- Cable looms climb through a robot's body by way of openings in metal plates. This part protects them from the cut edges and gives them a place to be tied.
- Opening: 80 × 42 with 10 mm corner radii, the same in four plates. Three plates are 4 mm thick and one is 8.
- The part goes in from one side and stays for the robot's life.
- Load: the looms' own weight and the shaking of a slow drive over floor joints.
- Indoors, dry. 600 a year.
- Keep as much of the opening free for cables as possible.

At 600 a year a mould would be slow to pay for itself, so I print it in PA12 powder, which is tough and smooth enough for cable jackets.

A sleeve 4 mm deep lines the opening, with 0.2 mm all round for glue. Its wall is only 1.5 mm, which leaves 76.6 × 38.6 for cables. A flange 1.5 thick reaches 3 mm over the plate and sets the depth. In the 8 mm plate the sleeve covers half the edge, and the rest stands 1.7 behind its bore.

A bar 5 wide runs along the middle of the opening. The looms are tied to it, so they hang from the bush and do not rub along its rim. It leaves a way of 16.8 mm on either side.

The part in FreeCAD (millimetres):

```python
"""Loom bush. Lines a cable way; the looms are tied to its bar."""

import FreeCAD as App
import Part
from FreeCAD import Vector

BOND = 0.2  # glue line between sleeve and plate
FRAME_Y = 8  # the opening's middle lies this far behind the origin, which is on the robot's upright axis
LOOM_W, LOOM_D, LOOM_WALL = 80, 42, 1.5  # opening in the plates, and thickness of sleeve and flange
SHELF_T = 4


def centred_box(width, depth, bottom, top):
    return Part.makeBox(width, depth, top - bottom, Vector(-width / 2, FRAME_Y - depth / 2, bottom))


def loom_way(grow, bottom, top):
    box = centred_box(LOOM_W + 2 * grow, LOOM_D + 2 * grow, bottom, top)
    corners = [e for e in box.Edges if abs(e.Vertexes[0].Z - e.Vertexes[1].Z) > (top - bottom) / 2]
    return box.makeFillet(10 + grow, corners)


flange = loom_way(3, 0, LOOM_WALL)
sleeve = loom_way(-BOND, -SHELF_T, 0)
opening = loom_way(-BOND - LOOM_WALL, -SHELF_T, LOOM_WALL)
bar = centred_box(LOOM_W - LOOM_WALL, 5, -SHELF_T, LOOM_WALL)

bush = flange.fuse(sleeve).cut(opening).fuse(bar).removeSplitter()

result = bush
Part.show(result)
```
